- Takes a supply cord along under a sliding furnace. The cord rolls in a U in a tray on the bed while the furnace travels 480 mm.
- Datum: the underside of the furnace's floor, which is 2 mm steel. It has two 4.5 mm holes, 26 apart along the travel and 8 in front of the cord's axis.
- The cord's axis runs along the travel, 47 below the datum.
- A rubber-lined clamp, 12 wide, holds the cord. Its flat foot stands upright 10 behind the cord's axis, and its M4 screw sits 30 below the datum.
- The tray's floor is 61 below the datum and must not be touched.
- Load: 60 N along the travel at the cord, if it snags while the operator pushes.
- Dry room air, 60 a year.

The clamp needs an upright face and the furnace floor a level one, so one folded angle does the job. It is laser-cut from 4 mm S235, bent once, tapped and coated.

The thickness comes from the threads. At 4 mm the plate holds nearly six turns of M4, so no loose nuts are needed under the furnace. An M4 x 6 screw through the 2 mm floor just fills them.

The upright leg is 56 high. It backs the clamp nearly to its lower edge and stays 5 mm above the tray.

The angle is 44 long in the direction of travel, so a snagged cord bends the leg in its stiff plane. At the fold that is 60 N x 43 mm on 4 x 44² / 6 = 1290 mm³, or 2 MPa. The level leg reaches forward over the cord, to the floor's two holes, and leaves the clamp's screw open from the front.

The model, in CadQuery:

```python
"""Cord carrier."""

import cadquery as cq

BED_Z = 737
BED_TUBE = (60, 30)
DECK_T = 5
DECK_Z = BED_Z + BED_TUBE[1] + DECK_T
SHAFT_H = 27
SHAFT_Z = DECK_Z + SHAFT_H
BLOCK_TOP = 23
BAR_T = 12
CLAMP_D = 16
CLAMP_T = 2
CLAMP_SCREW = 17
GLIDE_T = 1
CARRIER_T, CARRIER_L, CARRIER_H, CARRIER_W = 4, 44, 56, 28
AXIS_Z = 1166
BASE_Z = SHAFT_Z + BLOCK_TOP + BAR_T - AXIS_Z

CLAMP_AXIS = CLAMP_D / 2 + CLAMP_T
LOOP_Z = DECK_Z + GLIDE_T + CLAMP_AXIS
CARRIED_Z = LOOP_Z + 4
CARRIER_THREADS = [(-13, -18), (13, -18)]
CARRIER_CLAMP = (0, CARRIED_Z + CLAMP_SCREW - AXIS_Z - BASE_Z)

# Folded sheet, with an inside radius equal to its thickness
carrier = (
    cq.Workplane("YZ")
    .polyline([
        (CARRIER_T, -CARRIER_H),
        (CARRIER_T, 0),
        (-CARRIER_W, 0),
        (-CARRIER_W, -CARRIER_T),
        (0, -CARRIER_T),
        (0, -CARRIER_H),
    ])
    .close()
    .extrude(CARRIER_L / 2, both=True)
    .edges(cq.selectors.NearestToPointSelector((0, 0, -CARRIER_T)))
    .fillet(CARRIER_T)
    .edges("|X and >Y and >Z")
    .fillet(2 * CARRIER_T)
)

threads = cq.Workplane("XY").pushPoints(CARRIER_THREADS).circle(4 / 2).extrude(-CARRIER_T)
clamp_hole = cq.Workplane("XZ").pushPoints([CARRIER_CLAMP]).circle(4 / 2).extrude(-CARRIER_T)
carrier = carrier.cut(threads).cut(clamp_hole)

result = carrier
```
